Drives the output wheel of a steering servo and is the shaft of its own gear. Heights in mm from the lower bush's thrust face:

- Lower bush: bore 2.00, from 0 to −1.8; hole ends at −2.35
- Upper bush: same bore, thrust face at 9.45; hole ends at 11.8
- Both bores close by up to 0.015 when fitted; 0.010 play must remain
- A separate gear turns on this shaft from 0 to 2.7, bore 2.50, closing to about 2.488; it is in place before the shaft goes down through it
- Output wheel: 33 teeth, module 0.5, 20°, shift −0.4, face 3.1 to 6.7, axis 10.75 away
- It carries a driven wheel, 2.0 thick, from 7.0 to 9.0
- Stall: 0.54 N m taken in, 202 N passed on at the output wheel's pitch circle, 175 N on the upper bush
- End play about 0.15
- 2,000 a year

The centre distance fixes the teeth: 2 x 10.75 / 0.5 - 33 = 10. A shift of +0.4 matches the wheel's and nearly removes the undercut.

Teeth and journals are one piece of 42CrMo4, turned, hobbed, hardened and ground. By the Hertz formula the flanks see about 1,800 MPa at stall, too much for tempered bar.

Both bush journals are 2.000 - 0.015 - 0.010 = 1.975 mm. The upper one bends by 175 N x 1.15 mm, or 266 MPa before the notch effect of its R0.2 fillet. Below the teeth the shaft is 2.475 mm for the loose gear, then steps down through a 45° cone, so it can be lowered through that gear into its bush.

Collars 3.3 mm across and 0.3 mm thick take the thrust. For the top 2.0 mm the teeth are turned down to 5.3 mm. The wheel drives these stubs, and the full teeth below form its shoulder.

The part in CadQuery (millimetres):

```python
"""Third pinion. The lower bush's thrust face, the brief's zero, is at z = 12.7 here; +z is up."""

import math
import cadquery as cq

PINION_3 = (0.5, 10, 0.4, 0.01)
PRESSURE_ANGLE = 20
WHEEL_1_W, WHEEL_2_W, WHEEL_3_W, OUTPUT_W = 1.0, 1.4, 2.0, 3.6
GEAR_GAP = 0.3
BUSH_BORE, GEAR_1_BORE, JOURNAL_PLAY = 2.0, 2.5, 0.01  # this shaft runs in a bush at each end, and gear 1, the loose gear, turns on it
BUSH_CLOSURE = 0.015  # a bush's bore closes by up to this as it is pressed in; the journals are ground that much smaller, and keep their play
GEAR_1_PLAY = 0.025  # as made: the loose gear's bore closes as its pinion is pressed into its wheel
JOURNAL_L, JOURNAL_TIP, JOURNAL_FILLET, COLLAR_D, COLLAR_T = 2.1, 0.3, 0.2, 3.3, 0.3  # the collars are the thrust faces
BUSH_FLANGE_T = 0.3


def pitch_d(gear):
    return gear[0] * gear[1]


def tip_d(gear):
    return gear[0] * (gear[1] + 2 + 2 * gear[2])


def root_d(gear):
    return gear[0] * (gear[1] - 2.5 + 2 * gear[2])


NEST_Z = 12.4
WHEEL_1_Z = NEST_Z + BUSH_FLANGE_T
PINION_1_L = WHEEL_1_W + GEAR_GAP + WHEEL_2_W
PINION_3_Z = WHEEL_1_Z + PINION_1_L + COLLAR_T
OUTPUT_Z = PINION_3_Z + 0.1
WHEEL_3_Z = OUTPUT_Z + OUTPUT_W + GEAR_GAP
GEARS_TOP = WHEEL_3_Z + WHEEL_3_W


def tan(degrees):
    return math.tan(math.radians(degrees))


def polar(radius, degrees):
    return radius * math.cos(math.radians(degrees)), radius * math.sin(math.radians(degrees))


def half_section(points):
    """A turned piece's half section, from (diameter, z) corners."""
    return cq.Workplane("XZ").polyline([(d / 2, z) for d, z in points]).close()


def half_tooth(gear, radius):
    """Half the angle that an involute tooth fills at this radius."""
    module, _, shift, thinning = gear
    involute = lambda a: math.tan(a) - a
    base = pitch_d(gear) / 2 * math.cos(math.radians(PRESSURE_ANGLE))
    thickness = module * (math.pi / 2 + 2 * shift * tan(PRESSURE_ANGLE)) - thinning
    return math.degrees(thickness / pitch_d(gear) + involute(math.radians(PRESSURE_ANGLE)) - involute(math.acos(min(1, base / radius))))


def gear_outline(gear, z):
    """Involute teeth with rounded roots, the first one on +x."""
    tip, root, step = tip_d(gear) / 2, root_d(gear) / 2, 360 / gear[1]
    foot = root + 0.36 * gear[0]
    middle = 0.55 * foot + 0.45 * tip
    foot_angle, middle_angle, tip_angle = [half_tooth(gear, r) for r in (foot, middle, tip)]
    outline = cq.Workplane("XY", origin=(0, 0, z)).moveTo(*polar(foot, -foot_angle))
    for k in range(gear[1]):
        a = k * step
        outline = (
            outline
            .threePointArc(polar(middle, a - middle_angle), polar(tip, a - tip_angle))
            .threePointArc(polar(tip, a), polar(tip, a + tip_angle))
            .threePointArc(polar(middle, a + middle_angle), polar(foot, a + foot_angle))
            .threePointArc(polar(root, a + step / 2), polar(foot, a + step - foot_angle))
        )
    return outline.close()


def stub_d(pinion):
    """A pinion's teeth are turned down to this where they sit in its wheel."""
    return round(pitch_d(pinion) + 0.7 * pinion[0], 1)


def pinion_teeth(gear, bottom, top, stub_z, stub_l):
    """A pinion's teeth run on as stubs into its wheel"""
    turned_off = (
        cq.Workplane("XY", origin=(0, 0, stub_z))
        .circle(tip_d(gear))
        .circle(stub_d(gear) / 2)
        .extrude(stub_l)
    )
    return gear_outline(gear, bottom).extrude(top - bottom).cut(turned_off)


def journal(z, way):
    """A thrust collar on the teeth's face at z and the journal beyond it, upward (way 1) or downward, as (diameter, z) corners."""
    d, end = BUSH_BORE - BUSH_CLOSURE - JOURNAL_PLAY, COLLAR_T + JOURNAL_L
    return [(across, z + way * out) for across, out in ((COLLAR_D, 0), (COLLAR_D, COLLAR_T), (d, COLLAR_T), (d, end - JOURNAL_TIP), (d - 2 * JOURNAL_TIP, end))]


def long_journal():
    """The lower end of the third pinion, which passes through gear 1 before it enters its bush."""
    collar, in_bush, d = journal(PINION_3_Z, -1)[:2], journal(WHEEL_1_Z + COLLAR_T, -1)[2:], GEAR_1_BORE - GEAR_1_PLAY
    return collar + [(d, PINION_3_Z - COLLAR_T), (d, WHEEL_1_Z + (d - in_bush[0][0]) / 2)] + in_bush


teeth = pinion_teeth(PINION_3, PINION_3_Z, GEARS_TOP, WHEEL_3_Z, WHEEL_3_W)
below = long_journal()
above = journal(GEARS_TOP, 1)

result = (
    half_section([(0, below[-1][1]), *below[::-1], *above, (0, above[-1][1])])
    .revolve(360, (0, 0), (0, 1))
    .edges("%CIRCLE")
    .filter(lambda e: e.radius() < GEAR_1_BORE / 2 and any(abs(e.Center().z - z) < 1e-4 for _, z in (below[1], above[1])))
    .fillet(JOURNAL_FILLET)
    .union(teeth)
)
```
